- Carries a brushless motor's rotor and drives a large gear, inside a sealed cart wheel.
- Datum: the gear-side face of the first bearing; positive toward the rotor.
- Gear: 121 teeth, module 1, 15.36° left hand, shift -0.3, at 70 mm centres, from -17.5 to -3.5 mm. The ratio is 8.64.
- Bearing 6001 (12 mm bore) from 0 to 8, then a loose spacer to 10.5.
- Rotor: 10 mm bore, 10.5 to 46.5.
- Bearing 608 (8 mm bore), 52.6 to 59.6. It alone locates the shaft, both ways.
- A casting rib stands at -23.5.
- Peak torque 6.3 N m, speed up to 1,430 rpm, both directions.
- Greased, up to 70 °C.
- Make 2,000 a year.

A ratio of 8.64 on 121 teeth means 14 teeth here. The pinion is only 17.1 mm across its tips, too small to bore for a separate shaft, so teeth and shaft are one piece of 16MnCr5: turned, hobbed, case-hardened, and ground on the seats. A shift of +0.3 keeps so few teeth from being undercut.

The diameters step down from the teeth, 12, 10 and 8 mm, so every part goes on from one end. The root, 12.6 mm, stays above the first journal.

At peak the teeth see 6,300/7.26 = 868 N, or 928 N with the separating force. It acts 14.5 mm from the first bearing's middle: 13.5 N m on 12 mm is 79 MPa. The 10 mm seat has it harder. At its shoulder, 6.5 mm past that middle and with the bearings 52.1 mm apart, 11.8 N m are left, which is 120 MPa. The helix's thrust, 7.26 mm off the axis, raises that to 126 MPa in one direction of turning, and with the torque's 32 MPa of shear it comes to 138 MPa. Even at a notch factor of 2.5 for the corner that makes 345 MPa, under the 400 or so that the steel's core stands in rotating bending. The helix adds 238 N of thrust. The shoulder at the 8 mm tail takes it one way, and a circlip in a 7.6 mm groove behind the 608 the other.

CAD program (CadQuery, mm):

```python
"""Pinion shaft. The brief's datum lies at z = -32.5, and z runs toward the rotor."""

import math
import cadquery as cq

SEAT_FIT, SMALL_FIT, ROTOR_FIT = 0.01, 0.008, 0.02  # interference of a bearing on its k5 seat, and on one of 8 mm; of the rotor
BACKLASH = 0.05
BEARINGS = {"608": (8, 22, 7, 12.5), "6001": (12, 28, 8, 17.1)}  # bore, outside, width, inner ring
MOTOR_OFF, MODULE, FIXED_TEETH, PINION_TEETH, SHIFT = 70.0, 1.0, 121, 14, 0.3  # one helical stage
HELIX = math.degrees(math.acos(MODULE * (FIXED_TEETH + PINION_TEETH) / 2 / MOTOR_OFF))
GEAR_Z = (-50.0, -36.0)
MESH_Z = sum(GEAR_Z) / 2
PINION_Z = (-51.0, -32.5)
STATOR_Z = (-22.0, 14.0)
ROTOR_BORE = 10.0
BARREL_Z = 23.0
CAP_T = 4.0
BEARING_PROUD = 0.1
CAP_TOP = BARREL_Z + CAP_T
CAP_BEARING_Z = CAP_TOP + BEARING_PROUD - BEARINGS["608"][2]
RETAINER_Z = CAP_TOP + BEARING_PROUD
TAIL_GROOVE = 7.6
TAIL_GROOVE_W = 0.9
TAIL_L = 2.4


def polar(r, angle):
    return (r * math.cos(math.radians(angle)), r * math.sin(math.radians(angle)))


def tip_radius(module, teeth, helix, shift=0.0):
    return module * (teeth / 2 / math.cos(math.radians(helix)) + 1 + shift)


def lead(module, teeth, helix):
    """How far a tooth advances in one turn; negative for a left hand."""
    return math.pi * module * teeth / math.sin(math.radians(helix))


def toothed(module, teeth, helix, shift, span, mesh_z, backlash=BACKLASH):
    """An involute helical rim over span, with a tooth on +x at mesh_z."""
    slant = math.cos(math.radians(helix))
    pressure = math.atan(math.tan(math.radians(20)) / slant)
    pitch_r, tip = module * teeth / 2 / slant, tip_radius(module, teeth, helix, shift)
    base, root = pitch_r * math.cos(pressure), tip - 2.25 * module
    involute = lambda a: math.tan(a) - a
    at_base = (math.pi / 2 + 2 * shift * math.tan(math.radians(20))) / teeth - backlash / 2 / pitch_r + involute(pressure)
    half = lambda r: math.degrees(at_base - involute(math.acos(min(base / r, 1))))
    radii = [root + (tip - root) * k / 5 for k in range(6)]
    twist = 360 / lead(module, teeth, helix)
    start = twist * (span[0] - mesh_z)
    face = cq.Workplane("XY", origin=(0, 0, span[0])).moveTo(*polar(root, start - half(root)))
    for k in range(teeth):
        a = 360 * k / teeth + start
        face = (
            face.spline([polar(r, a - half(r)) for r in radii[1:]], includeCurrent=True)
            .threePointArc(polar(tip, a), polar(tip, a + half(tip)))
            .spline([polar(r, a + half(r)) for r in radii[-2::-1]], includeCurrent=True)
            .threePointArc(polar(root, a + 180 / teeth), polar(root, a + 360 / teeth - half(root)))
        )
    width = span[1] - span[0]
    return face.close().twistExtrude(width, twist * width)


def pinion_shaft_outside():
    journal, seat, tail = (BEARINGS["6001"][0] + SEAT_FIT) / 2, (ROTOR_BORE + ROTOR_FIT) / 2, (BEARINGS["608"][0] + SMALL_FIT) / 2
    end = RETAINER_Z + TAIL_L
    return [
        (journal, PINION_Z[1]),
        (journal, STATOR_Z[0] - 0.5),
        (journal - 0.3, STATOR_Z[0]),
        (seat, STATOR_Z[0]),
        (seat, CAP_BEARING_Z - 0.5),
        (seat - 0.3, CAP_BEARING_Z),
        (tail, CAP_BEARING_Z),
        (tail, end - 0.6),
        (tail - 0.4, end),
    ]


side = pinion_shaft_outside()
shaft = (
    cq.Workplane("XZ")
    .polyline([(0, PINION_Z[1]), *side, (0, side[-1][1])])
    .close()
    .revolve(360, (0, 0, 0), (0, 1, 0))
)
groove = (
    cq.Workplane("XY", origin=(0, 0, RETAINER_Z))
    .circle(ROTOR_BORE / 2)
    .circle(TAIL_GROOVE / 2)
    .extrude(TAIL_GROOVE_W)
)

result = toothed(MODULE, PINION_TEETH, HELIX, SHIFT, PINION_Z, MESH_Z).union(shaft).cut(groove)
```
